This part leads from a robot's elbow joint into its forearm, round a right-angle bend. Datum: the joint's axis is z, with the joint's flange on the face z = 0 and your part below it.

The flange is 116 mm across, with a spigot 92.9 mm across and 6 mm long. Ten M4 screws sit on a 103 mm circle at 30° steps, none at 0° or 180°. An M3 alignment screw enters from +x, 3.5 mm below the face.

The forearm tube runs along +x, its axis at z = −52.5 and its end at x = 68. It is 75 mm across, with a socket 70.6 mm across and 21 mm deep. An M3 cross screw comes from −y at x = 71.

The joint gives 150 Nm at peak. Wires pass through. People touch the arm. 3,000 a year.

A hollow bend between two different round ends is awkward to mill and natural to cast. At this volume it is die-cast in A380, machined where it mates, and powder-coated.

The outside blends through four oval sections from the 116 mm face to a 77 mm neck, so there are no edges to hit anyone. Two straight cores form the inside, one pulled out of the face and one out of the neck. They meet in the bend and open the way for the wires.

Round the face, twelve ribs at 30° steps thicken the rim; ten take M4 threads, 9 mm deep. A 93 mm bore centres the flange.

The tube is bonded over a spigot 70.5 mm across and 20 mm long, with 0.05 mm all round for adhesive. At its root the spigot's wall is 2.9 mm, and 150 Nm of bending gives about 15 MPa there.

CAD program (FreeCAD, mm):

```python
"""Elbow counterpart."""

import math
import FreeCAD as App
import Part
from FreeCAD import Vector

SHOULDER_OFFSET, WRIST_OFFSET, WRIST_STEP = 135.85, 109.15, 94.65
ELBOW_OFFSET = SHOULDER_OFFSET + WRIST_STEP - WRIST_OFFSET
PITCH = {2.5: 0.45, 3: 0.5, 4: 0.7, 6: 1, 8: 1.25, 12: 1.5}
POINT = 0.3  # a 118 degree drill's point, in diameters
LEAD_IN = 0.5
STOCK = 0.4
DRAFT = 1.5
SPIGOT_L = 6
ALIGN_DEPTH = 3.5
SPOT_D = 6
SPOT_DEPTH = 0.5


class Large:
    """Base, shoulder and elbow: gear size 25."""
    r, port, wall = 58, 67, 3
    out = SHOULDER_OFFSET - port
    bolt, bolt_r, bolt_steps, thread_l = 4, 51.5, 12, 9
    spigot_r, rib_w = 46.5, 8


Large.rib_angles = [k * 360 / Large.bolt_steps for k in range(Large.bolt_steps)]
Large.bolt_angles = [a for a in Large.rib_angles if a % 180]
FORE_R = 37.5
ELBOW_NECK = 68
NECK_R = 38.5
FORE_SOCKET = 35.3
PLUG_L = 20
ELBOW_WALL = 2
ELBOW_DROP = ELBOW_OFFSET - Large.out
PLUG_R = FORE_SOCKET - 0.05
NECK_SCREW_BACK = 3
ELBOW_ROWS = [((58, -6), (-51, -29), 55.5), ((58.5, -11), (-32, -57), 50), ((60.5, -13.3), (-2, -78), 42), ((64, -14), (33, -88.5), 38.3)]
ORIGIN, X, Y, Z = Vector(0, 0, 0), Vector(1, 0, 0), Vector(0, 1, 0), Vector(0, 0, 1)


def tan(angle):
    return math.tan(math.radians(angle))


def notch(r, angle, width, z, height):
    """A slot that is round at radius r and open to the outside, narrowing upward by the draft."""
    low, high = width / 2, width / 2 - height * tan(DRAFT)
    nose = Part.makeCone(low, high, height, Vector(0, 0, z), Z, 180)
    nose = nose.rotated(ORIGIN, Z, 90).translated(Vector(r, 0, 0))
    outline = Part.makePolygon([
        Vector(r, -low, z),
        Vector(r, low, z),
        Vector(r, high, z + height),
        Vector(r, -high, z + height),
        Vector(r, -low, z),
    ])
    sides = Part.Face(outline).extrude(Vector(30, 0, 0))
    return nose.fuse(sides).rotated(ORIGIN, Z, angle)


def drill_depth(d, thread):
    return thread + 3 * PITCH[d]


def blind_thread(d, thread):
    """What drill and tap take out, downward from the origin."""
    core, deep = (d - PITCH[d]) / 2, drill_depth(d, thread)
    point = 2 * core * POINT
    return Part.makeCylinder(d / 2, thread, Vector(0, 0, -thread)).multiFuse([
        Part.makeCylinder(core, deep - thread, Vector(0, 0, -deep)),
        Part.makeCone(0, core, point, Vector(0, 0, -deep - point)),
    ])


def connection_cuts(s):
    """What is machined into the threaded side of a connection: pilot bore, screw threads, alignment thread."""
    bore = Part.makeCylinder(s.spigot_r, SPIGOT_L + 1 - LEAD_IN, Vector(0, 0, -SPIGOT_L - 1))
    bore = bore.fuse(Part.makeCone(s.spigot_r, s.spigot_r + LEAD_IN, LEAD_IN, Vector(0, 0, -LEAD_IN)))
    # the seam of the bore lies between two ribs
    cuts = [bore.rotated(ORIGIN, Z, 180 / s.bolt_steps)]
    thread = blind_thread(s.bolt, s.thread_l).translated(Vector(s.bolt_r, 0, 0))
    cuts += [thread.rotated(ORIGIN, Z, a) for a in s.bolt_angles]
    seat = Vector(s.r - SPOT_DEPTH, 0, -ALIGN_DEPTH)
    length = s.r - s.spigot_r + 1
    cuts.append(Part.makeCylinder(1.5, length, seat - Vector(length, 0, 0), X))
    cuts.append(Part.makeCylinder(SPOT_D / 2, 3, seat, X))
    return cuts


def elbow_skin(inset=0):
    """The bend from the elbow's output face, at z = 0, to the forearm, along +x."""
    past = STOCK + inset
    rows = [((Large.r, past), (-Large.r, past), Large.r), *ELBOW_ROWS, ((ELBOW_NECK + STOCK, NECK_R - ELBOW_DROP), (ELBOW_NECK + STOCK, -NECK_R - ELBOW_DROP), NECK_R)]
    wires = []
    for inside, outside, half_width in rows:
        a, b = Vector(inside[0], 0, inside[1]), Vector(outside[0], 0, outside[1])
        across = a - b
        wire = Part.Wire([Part.Ellipse(ORIGIN, across.Length / 2 - inset, half_width - inset).toShape()])
        tilt = -math.degrees(math.atan2(across.z, across.x))
        wire.Placement = App.Placement((a + b) * 0.5, App.Rotation(Y, tilt))
        wires.append(wire)
    return Part.makeLoft(wires, True, False, False, 8)


def neck_core():
    return Part.makeCone(31.5, 32.8, 60, Vector(ELBOW_NECK + PLUG_L + STOCK - 60, 0, -ELBOW_DROP), X)


def elbow_core():
    """The cast room behind the connection face, with a rib for each screw."""
    s, mouth, depth = Large, Large.r - Large.wall, ELBOW_DROP + NECK_R
    core = Part.makeCone(mouth - depth * tan(DRAFT), mouth, depth, Vector(0, 0, 1 - depth))
    core = core.common(elbow_skin(ELBOW_WALL))
    ribs = [
        notch(s.spigot_r - STOCK + s.rib_w / 2, angle, s.rib_w + 2 * depth * tan(DRAFT), -depth, depth + 2)
        for angle in s.rib_angles
    ]
    return core.cut(ribs)


part = elbow_skin().common(Part.makeBox(100 + ELBOW_NECK, 200, 200, Vector(-100, -100, -200)))

plug = Part.makeCylinder(PLUG_R, PLUG_L, Vector(ELBOW_NECK, 0, -ELBOW_DROP), X)
plug_end = [e for e in plug.Edges if e.BoundBox.XMin > ELBOW_NECK + PLUG_L - 0.1]
part = part.fuse(plug.makeChamfer(1, plug_end))

part = part.cut(elbow_core())
part = part.cut(neck_core())
part = part.cut(connection_cuts(Large))
part = part.cut(Part.makeCylinder(1.5, 10, Vector(ELBOW_NECK + NECK_SCREW_BACK, -FORE_R, -ELBOW_DROP), Y))

result = part.removeSplitter()
Part.show(result)
```
